- The piece turns a robot's forearm through 90°, from the elbow joint's axis to the forearm tube.
- Datum: the joint's mating plane, z = 0, with its axis at x = 0. The part lies below it.
- Joint ring: 115 mm across, with a pilot 106 mm across that reaches down to z = -2. It takes twelve M4 screws on a 94 mm circle and a 3 mm dowel on the same circle, 97° from the forearm's direction.
- The joint's hub, 56 mm across, reaches down to z = -1.5, and its neck, 30 mm across, to z = -7.
- Forearm tube: along x at z = -56.7, end at x = 60; 70 mm bore, 80 mm outside. Eight radial M4 screws sit 6.3 mm inside its end, and a slot there, on the side toward the joint, takes a 3 mm dowel.
- A bundle of wires runs through.
- Worst load: 260 N m when the brake catches a moving arm.
- People touch it; oil mist, IP54.
- 1,000 a year.

A wire bundle must get round the corner, so the elbow is a hollow bend with nominally 5 mm walls. It is gravity die cast in A356 on a sand core; a machined bend would need a cavity that no cutter reaches.

The outside is lofted from 115 mm at the joint to 80 mm at the tube, flush with both neighbours, so no step catches a sleeve. Only the two ends are machined.

Behind the joint face the casting stays solid for 14 mm round a 76 mm bore. The M4 holes end 10.75 mm deep, so about 3 mm of metal closes them, and the joint's hub has room in the bore.

The forearm end is an 18 mm spigot with a 7 mm wall. Its section modulus, less eight thread holes, is about 16,600 mm³, so 260 N m gives 16 MPa. A radial dowel hole sets the tube's angle. Both outer rims are broken by 0.3 mm for the hands that touch them.

CAD program (CadQuery, mm):

```python
"""Elbow."""

import math
import cadquery as cq

UPPER_ARM_OFFSET = 146
FOREARM_OFFSET = 129.7
SEAM = 0.2
LINK_PLAY = 0.04
LEAD_IN = 0.4
EDGE_BREAK, BREAK_DEPTH = 0.3, 0.5  # on cut edges that a hand meets; on a casting it is the flank of a vee this deep
PITCH = 0.7
SUNK = 0.3  # the heads of the joint ring's screws lie this far under the ring's face
DOWEL = 3
DOWEL_SEAT = 4

# Large joint
NOSE_R = 57.5
SCREW, RING_SCREWS, SEAT_R = 4, 12, 47
SPIGOT_R, SPIGOT = 53, 2
LIP, RING_SCREW, DOWEL_ANGLE = 8, 12, 97

# Forearm tube
END_R, START = 40, 60
SOCKET_R, SCREWS = 35, 8

SPIGOT_LENGTH = 18
SPIGOT_WALL = 7
TUBE_SCREW = 4
TUBE_SCREW_Z = 6.3
KEY_Z = 4
SHOULDER_FACE = 73
ELBOW_DROP = FOREARM_OFFSET - (UPPER_ARM_OFFSET - SHOULDER_FACE)
ELBOW_WALL, SEAT_DEPTH, ELBOW_BORE_R = 5, 14, 38

ELBOW_MOUTH = cq.Plane(origin=(START, 0, -ELBOW_DROP), xDir=(0, 0, 1), normal=(1, 0, 0))


def turned(corners):
    """A round piece about the z axis, from (radius, z) corners."""
    return cq.Workplane("XZ").polyline(corners).close().revolve(360, (0, 0, 0), (0, 1, 0))


def ring_seat():
    """What is cut from a link to take a joint ring: face, pilot recess, screw circle and dowel hole"""
    thread = RING_SCREW - (LIP - SCREW - SUNK + SPIGOT) + 2 * PITCH
    recess = turned([
        (0, -SPIGOT), (SPIGOT_R, -SPIGOT), (SPIGOT_R, -SEAM - 0.3), (SPIGOT_R + 0.3, -SEAM),
        (NOSE_R + 3, -SEAM), (NOSE_R + 3, 6), (0, 6),
    ])
    # a thread, and its core hole 1.5 pitches further
    core, end = (SCREW - PITCH) / 2, -thread - 1.5 * PITCH
    hole = turned([(0, 1), (SCREW / 2, 1), (SCREW / 2, -thread), (core, -thread), (core, end), (0, end)]).val()
    holes = (
        cq.Workplane("XY", origin=(0, 0, -SPIGOT))
        .polarArray(SEAT_R, 180 / RING_SCREWS, 360, RING_SCREWS)
        .eachpoint(lambda loc: hole.moved(loc), combine=False)
    )
    angle = math.radians(DOWEL_ANGLE)
    dowel = (
        cq.Workplane("XY", origin=(0, 0, -SPIGOT + 1))
        .center(SEAT_R * math.cos(angle), SEAT_R * math.sin(angle))
        .circle(DOWEL / 2)
        .extrude(-DOWEL_SEAT - 2)
    )
    return recess.union(holes).union(dowel)


def rim_break(r):
    """What is cut from the round rim of a milled face at z = 0."""
    root, flank = r - EDGE_BREAK + BREAK_DEPTH, 2 * BREAK_DEPTH
    return turned([(root, -BREAK_DEPTH), (root + flank, BREAK_DEPTH), (root - flank, BREAK_DEPTH)])


def spigot():
    """The end of a casting that an arm tube slides over, with its radial threads and dowel hole"""
    r = SOCKET_R - LINK_PLAY
    end = (
        cq.Workplane(ELBOW_MOUTH)
        .workplane(offset=-1)
        .circle(r)
        .extrude(SPIGOT_LENGTH + 1)
        .faces(">X")
        .edges()
        .chamfer(LEAD_IN)
    )
    screw = (
        cq.Workplane("XY", origin=(START + TUBE_SCREW_Z, 0, -ELBOW_DROP))
        .workplane(offset=r - SPIGOT_WALL - 2)
        .circle(TUBE_SCREW / 2)
        .extrude(SPIGOT_WALL + 3)
    )
    for k in range(SCREWS):
        end = end.cut(screw.rotate((0, 0, -ELBOW_DROP), (1, 0, -ELBOW_DROP), (k + 0.5) * 360 / SCREWS))
    key = (
        cq.Workplane("XY", origin=(START + KEY_Z, 0, -ELBOW_DROP))
        .workplane(offset=r - SPIGOT_WALL - 2)
        .circle(DOWEL / 2)
        .extrude(SPIGOT_WALL + 3)
    )
    return end.cut(key)


def elbow_skin(wall=0):
    """A quarter bend from the J3 ring down to the forearm, lofted through ellipses between its throat and its back."""
    big, small, x = NOSE_R, END_R, START
    sections = []
    for k in range(9):
        s, c = math.sin(k * math.pi / 16), math.cos(k * math.pi / 16)
        throat = cq.Vector(x - (x - big) * c, 0, -SEAM - (ELBOW_DROP - small - SEAM) * s)
        full = (abs(s) ** 2.3 + abs(c) ** 2.3) ** (-1 / 2.3)
        back = cq.Vector(x - (x + big) * c * full, 0, -SEAM - (ELBOW_DROP + small - SEAM) * s * full)
        across = (throat - back).normalized()
        long, wide = (throat - back).Length / 2 - wall, small + (big - small) * c ** 1.3 - wall
        ellipse = cq.Edge.makeEllipse(
            max(long, wide), wide,
            pnt=(throat + back) * 0.5, dir=across.cross(cq.Vector(0, 1, 0)), xdir=across,
        )
        sections.append(cq.Wire.assembleEdges([ellipse]))
    return cq.Workplane(obj=cq.Solid.makeLoft(sections))


def elbow_room(reach=10):
    """The cored inside"""
    size = 300
    bounds = cq.Workplane("XY").box(size, size, size).translate(
        (START - 8 - size / 2, 0, -SEAT_DEPTH - size / 2)
    )
    top = cq.Workplane("XY", origin=(0, 0, -SEAT_DEPTH - 2)).circle(ELBOW_BORE_R).extrude(SEAT_DEPTH + 2 + reach)
    mouth = (
        cq.Workplane(ELBOW_MOUTH)
        .workplane(offset=-10)
        .circle(SOCKET_R - SPIGOT_WALL)
        .extrude(10 + SPIGOT_LENGTH + reach)
    )
    return elbow_skin(ELBOW_WALL).intersect(bounds).union(top).union(mouth)


result = (
    elbow_skin()
    .union(spigot())
    .cut(elbow_room())
    .cut(ring_seat())
    .cut(rim_break(NOSE_R).translate((0, 0, -SEAM)))
    .cut(cq.Workplane(obj=rim_break(END_R).val().moved(cq.Location(ELBOW_MOUTH))))
)
```
